Where a robot's upper arm forks over its shoulder joint, screws and gaps show. A cover is wanted that hides them and moves with the arm.

Datum: the joint's axis, which runs fore and aft, with the arm hanging. x points away from the body and z up.
- Fork: 58 mm deep fore and aft, with its outer side at x = 35.
- Fixing pad on the arm: face at x = 38.4, with 1.7 mm pilot holes at z = -39.5, 10 mm ahead of and behind the middle.
- Shoulder block inside the fork: 46 mm deep, rounded to 30 mm about the axis, with a tail of the same height toward the body. When the arm swings out, up to 88 degrees from hanging, this tail passes upward through the cover's space.
- The body's side is about 53 mm inward of the axis.
- Visitors touch it. The controller limits the joint's drive to 3 N m.
- 40 a year; one design should fit both arms.

The tail of the shoulder block decides the form. It sweeps up through the fork, so the cap can have no roof and no inner wall. What remains is a U that wraps the fork from outside, open at the top, at the bottom and toward the body.

An outer wall as high as the side walls would trap a finger against the shoulder block. A finger 12 mm thick would sink in to 16 mm above the axis, and there the tail closes the gap to 9 mm as the arm swings out. With a lever of about 15 mm, the drive's 3 N m could squeeze it with 200 N; ISO/TS 15066 allows a finger 140 N. The outer wall and both upright corners, from x = 27 outward, therefore end at z = 5. The gap there is 8.8 mm, too narrow for that finger, and it narrows by only 0.3 mm. The side walls keep their height up to x = 27, for the fork's cheeks are rounded to 27 mm about the axis. The rounded shoulder block shows above the outer wall, and so do the 1 mm gaps between it and the fork, which the cap therefore doesn't hide from every side. Seen from above, two 6.2 mm screwdriver holes in the block show as well; they need flush plugs once the block is screwed on.

Sintered PA12 with a 2.6 mm wall suits this shape at 40 a year, and it is painted. The cap is 64 mm deep outside and 58.8 mm inside, which leaves 0.4 mm on each face of the fork. Its outer wall lies at x = 38.4 to 41, flat on the arm's pad. The upright outer corners have a 17 mm radius.

The side walls reach inward to x = -33, short of the body. Their upper inner corner is rounded by 26 mm and the lower one by 10 mm.

Two 2.2 mm tapping screws hold the cap, their 1.8 mm heads in recesses 1.2 mm deep, so that they stand 0.6 mm proud. Front and back are alike, so a half turn makes it fit the other arm.

The part in build123d (millimetres):

```python
"""Shoulder cap."""

from functools import cache
from build123d import *

CAP_BOX, CAP_HALF, CAP_WALL, CAP_SCREW = (-33, 41, -45, 26), 32, 2.6, (10, -39.5)  # inner, outer, bottom, top
CAP_RIM = (27, 5)  # how far out the side walls keep their height, and the outer wall's top: a higher one traps a finger against the shoulder block
CLEAR = {2: 2.3, 2.2: 2.5, 2.5: 2.9, 2.9: 3.3, 3: 3.4, 4: 4.5, 5: 5.5, 6: 6.6}
ON_FLOOR = (Align.CENTER, Align.CENTER, Align.MIN)
CUT, KEEP = Mode.SUBTRACT, Mode.INTERSECT


def facing(point, way, x=None):
    """A place whose z points the given way. A screw's place lies under its head and points out of the work."""
    return Plane(point, x_dir=x, z_dir=way).location


def boss(places, d, low, high, mode=Mode.ADD):
    """A cylinder at each place, from low to high along its z."""
    with Locations(*[place * Pos(0, 0, low) for place in places]):
        Cylinder(d / 2, high - low, align=ON_FLOOR, mode=mode)


def hole(places, d, low, high):
    boss(places, d, low, high, CUT)


@cache
def make_shoulder_cap():
    """Wraps the upper arm's fork from outside."""
    inner, outer, low, top = CAP_BOX
    end, rim = CAP_RIM
    with BuildPart() as cap:
        with BuildSketch(Plane.XY.offset(low)):
            with Locations((outer - 60, 0)):
                RectangleRounded(120, 2 * CAP_HALF, 17)
                RectangleRounded(120 - 2 * CAP_WALL, 2 * (CAP_HALF - CAP_WALL), 17 - CAP_WALL, mode=CUT)
        extrude(amount=top - low)
        with BuildSketch(Plane.XZ) as side:
            Polygon((inner, low), (outer + 1, low), (outer + 1, rim), (end, rim), (end, top), (inner, top), align=None)
            fillet(side.vertices().sort_by_distance((inner, top, 0))[0], 26)
            fillet(side.vertices().sort_by_distance((inner, low, 0))[0], 10)
            fillet(side.vertices().sort_by_distance((end, top, 0))[0], 9)
            fillet(side.vertices().sort_by_distance((end, rim, 0))[0], 4)
        extrude(amount=40, both=True, mode=KEEP)
        hole(CAP_SCREWS, CLEAR[2.2], -5, 0)
        hole(CAP_SCREWS, 4.8, 0, 5)
    return cap.part


CAP_SCREWS = [facing((CAP_BOX[1] - 1.2, y * CAP_SCREW[0], CAP_SCREW[1]), (1, 0, 0)) for y in (-1, 1)]

result = make_shoulder_cap()
```
